Behind the gear teeth of a small plastic ring, six springy fingers grip a pencil; a loose part round them must keep them from being forced too far open and carry the ring's rearward thrust, up to 20 N when a child leans on the winding key, to the fixed face of a sharpener. From the gear's rear face, that sharpener face is 8.2 mm away and the fingers are 7.8 mm long, with backs at 5.25 mm radius at the root and 3.95 mm at the tip, or 4.8 mm at the tip with the thickest pencil in. The gear's teeth reach from 5.33 to 6.58 mm radius, and the ring can sink 0.1 mm in its bearing. A motor case passes below, 6.35 mm from the axis at the sharpener end and further off toward the gear. Make 200,000 a year.

The part is a spacer and a fence, so a plain sleeve is enough. It is moulded in ABS, and a slight cone lets it leave its core.

The bore narrows from 10.8 mm at the gear to 10.3 mm at the sharpener. At the wide end it clears the finger roots by 0.15 mm. At the narrow end its radius is 5.15 mm, so an 8 mm pencil still has 0.35 mm in hand, and anything that forces the fingers further meets the sleeve.

It is 8.05 mm long, which leaves 0.15 mm of end play and stands 0.25 mm past the fingertips, so they never rub on the sharpener. The 0.9 mm wall gives an outside radius of 6.05 mm at the tight end, 0.3 mm clear of the motor case while all is centred. But the loose sleeve sinks 0.15 mm onto the finger roots, and the ring 0.1 mm in its bearing, which leaves 0.05 mm, so with a slight tilt the sleeve can touch the case. It weighs only 0.3 g, so its weight on the case hardly brakes the ring. Under 20 N the end ring carries 20 / (π × 11.2 × 0.9) = 0.6 MPa. At the gear the sleeve rests on the ends of the teeth alone, about half of its ring, so there it carries 20 / (0.5 × π × 11.7 × 0.9) = 1.2 MPa, still little for ABS, which yields at about 40 MPa.

The part in OpenSCAD (millimetres):

```openscad
// Ring collar. Z runs from the front end of the geared ring toward the sharpener; the gear's rear face, where the collar begins, is at Z = 2.6.

$fn = 96;

rib = 0.9;
// the loose collar stops the fingers, and takes the ring's thrust to the sharpener's face
collar_bore = [10.8, 10.3];
collar_long = 8.05;
spur = [1.1, 2.6];  // front and rear faces of the ring's gear teeth, from the ring's front end

module ring_collar() {
    wide = collar_bore[0] / 2;
    narrow = collar_bore[1] / 2;
    end = spur[1] + collar_long;

    rotate_extrude()
        polygon([
            [wide, spur[1]],
            [wide + rib, spur[1]],
            [narrow + rib, end],
            [narrow, end]
        ]);
}

ring_collar();
```
